Rain must be kept out of a drone's motor controller where its finned lid is screwed to the motor mount. The lid is 166 × 68 mm with 6 mm corners, and its rim is only 2.2 mm wide. From its centre, four M3 screws lie 77 mm lengthwise and 27 mm across. Round each, the mount has a stop 6 mm in diameter and 1 mm high that sets the gap. A circuit board of 142 × 56 mm hangs in the middle, and its components reach down through the joint. Mechanics will open it on site, between −20 and 45 °C. 16,000 a year.

With stops that fix the gap at 1 mm, the seal only has to be soft and thicker than that. I take closed-cell foam 1.5 mm thick: it is squeezed by a third, follows the painted castings and needs little force from four small screws.

The outside matches the lid. The window is 142 × 58 mm, which clears the board by 1 mm along each side and leaves a band 5 mm wide there, more than twice the rim. At the ends the band is 12 mm wide, so the 6.5 mm holes for the stops keep 2.75 mm of foam both outside and inside them.

It is a flat shape with no fine detail, so a steel-rule die cuts it from sheet in one stroke. It is cheap enough to replace whenever the lid comes off.

The part in build123d (millimetres):

```python
"""ESC gasket."""

import math
from build123d import *

ADD = Mode.ADD
CUT = Mode.SUBTRACT
UP, DOWN = (0, 0, 1), (0, 0, -1)
QUARTERS = [(1, -1), (-1, -1), (-1, 1), (1, 1)]  # signs of x and y at the four corners
DRAFT = 1.5


def tan(degrees):
    return math.tan(math.radians(degrees))


def corners(x, y):
    return [(sx * x, sy * y) for sx, sy in QUARTERS]


ESC_L = 166
ESC_W = 68
FOAM_T = 1.5
ESC_STOP_D = 6
ESC_BOARD = (142, 56)
ESC_SCREWS = corners(77, 27)


def bosses(points, d, z0, z1, draft=DRAFT, mode=ADD):
    """Round bosses or cored holes, d across at z0 and narrowing toward z1."""
    height, way = abs(z1 - z0), UP if z1 > z0 else DOWN
    planes = [Plane((x, y, z0), z_dir=way) for x, y in points]
    add([Solid.make_cone(d / 2, d / 2 - height * tan(draft), height, p) if draft else Solid.make_cylinder(d / 2, height, p) for p in planes], mode=mode)


def discs(points, d, z0, z1, mode=ADD):
    bosses(points, d, z0, z1, 0, mode)


def outline(points, radius=0, plane=Plane.XY):
    """A face through the points; a third number rounds that corner."""
    flat = [p[:2] for p in points]
    if sum(a[0] * b[1] - a[1] * b[0] for a, b in zip(flat, flat[1:] + flat[:1])) < 0:
        flat.reverse()
    with BuildSketch(mode=Mode.PRIVATE) as sketch:
        Polygon(*flat, align=None)
        for point in points:
            if r := point[2] if len(point) > 2 else radius:
                fillet(sketch.vertices().sort_by_distance((*point[:2], 0))[0], r)
    return plane * sketch.face()


GASKET_EDGE = [(x, y, 6) for x, y in corners(ESC_L / 2, ESC_W / 2)]
GASKET_WINDOW = [(x, y, 4) for x, y in corners(ESC_BOARD[0] / 2, ESC_BOARD[1] / 2 + 1)]

with BuildPart() as part:
    extrude(outline(GASKET_EDGE), FOAM_T)
    extrude(outline(GASKET_WINDOW), FOAM_T, mode=CUT)
    discs(ESC_SCREWS, ESC_STOP_D + 0.5, 0, FOAM_T, CUT)

result = part.part
```
